- Purpose: hold a 3.6 kg battery in a robot's torso, and tie the torso's two side plates together behind it.
- Datum: the plane of the side plates' rear edges, midway between four M5 studs at x = ±67, y = ±41 mm.
- The pack is 96 mm wide and stands 18 mm out of that plane. A foam pad on it is to be squeezed to 3 mm.
- The pack's plug, 24 × 10 mm, is centred 69 mm above the datum and must stay reachable with this part fitted.
- A cover behind it is held by two M4 thumb screws at x = ±35, y = -10. They need threads here.
- Loads: 350 N from the pack in a fall, and 600 N of shear at each stud when the waist twists.
- It comes off at battery changes. 50 a year.

Since the pack stands out of the frame, a flat plate can't reach both the studs and the pad. I bend a hat section from 3 mm 5052, which takes the bends without cracking. Its inside is 21 mm high, 18 for the pack and 3 for the pad, and 100 mm wide, which leaves 2 mm at each side of the pack.

The hatch is 148 mm wide and 100 mm high. Its top edge is at 50 mm, 14 mm below the plug.

Four bends lie between the two rows of studs and their errors add up, so the stud holes are 5.8 mm. Friction under the nuts must then carry the shear: 600 N at a coefficient of 0.15 needs 4 kN from each nut, which an M5 gives. The pack's 350 N in the middle of the crown bends it to about 58 MPa.

Two 5.4 mm holes take clinch nuts for the thumb screws, as 3 mm of soft sheet is thin for threads used this often.

The model, in OpenSCAD:

```openscad
// Battery hatch. A bent hat section. Its feet stand on z = 0; y runs up from its middle.

$fn = 96;
eps = 0.01;

CAGE_FRONT = -15;
CAGE_BACK = 100;
SIDE_T = 8;
CAGE_X = 71;  // outer faces of the torso's sides
BATTERY = [96, 130, 160];
BATTERY_PLAY = 1;
PAD_GAP = 3;
HATCH = [148, 100, 3];
HATCH_Z = 1135;
HATCH_STUDS = [1094, 1176];
HATCH_RISE = CAGE_FRONT + BATTERY[1] + 2 * PAD_GAP - CAGE_BACK;
HATCH_ROOM = BATTERY[0] / 2 + 2 * BATTERY_PLAY;
STUD_HOLE = 5.8;  // ISO 273 coarse, as four bends lie between the holes
CLINCH_NUT = [7.9, 2, 5.4, 0.9];
LOIN_SCREW = [35, 1125];

wide = HATCH[0];
high = HATCH[1];
t = HATCH[2];
room = HATCH_ROOM;

function hatch_studs() = both_ways([for (z = HATCH_STUDS) [CAGE_X - SIDE_T / 2, z]]);

function both_ways(spots) = [for (side = [-1, 1], p = spots) [side * p[0], p[1]]];

function arc(centre, r, from, to, steps = $fn / 4) =
    [for (i = [0:steps])
        let (a = from + (to - from) * i / steps)
        centre + r * [cos(a), sin(a)]];

// centres of the upper and the lower bend
upper = [room - t, HATCH_RISE - t];
lower = [room + 2 * t, 2 * t];

half = concat(
    arc(upper, t, 90, 0),
    arc(lower, 2 * t, 180, 270),
    [[wide / 2, 0], [wide / 2, t]],
    arc(lower, t, 270, 180),
    arc(upper, 2 * t, 0, 90)
);

module section() {
    polygon(concat(half, [for (i = [len(half) - 1:-1:0]) [-half[i][0], half[i][1]]]));
}

module holes(spots, d) {
    for (p = spots)
        translate([p[0], p[1] - HATCH_Z, -eps])
            cylinder(d = d, h = HATCH_RISE + t + 2 * eps);
}

difference() {
    rotate([90, 0, 0])
        linear_extrude(height = high, center = true)
            section();
    holes(hatch_studs(), STUD_HOLE);
    holes(both_ways([LOIN_SCREW]), CLINCH_NUT[2]);
}
```
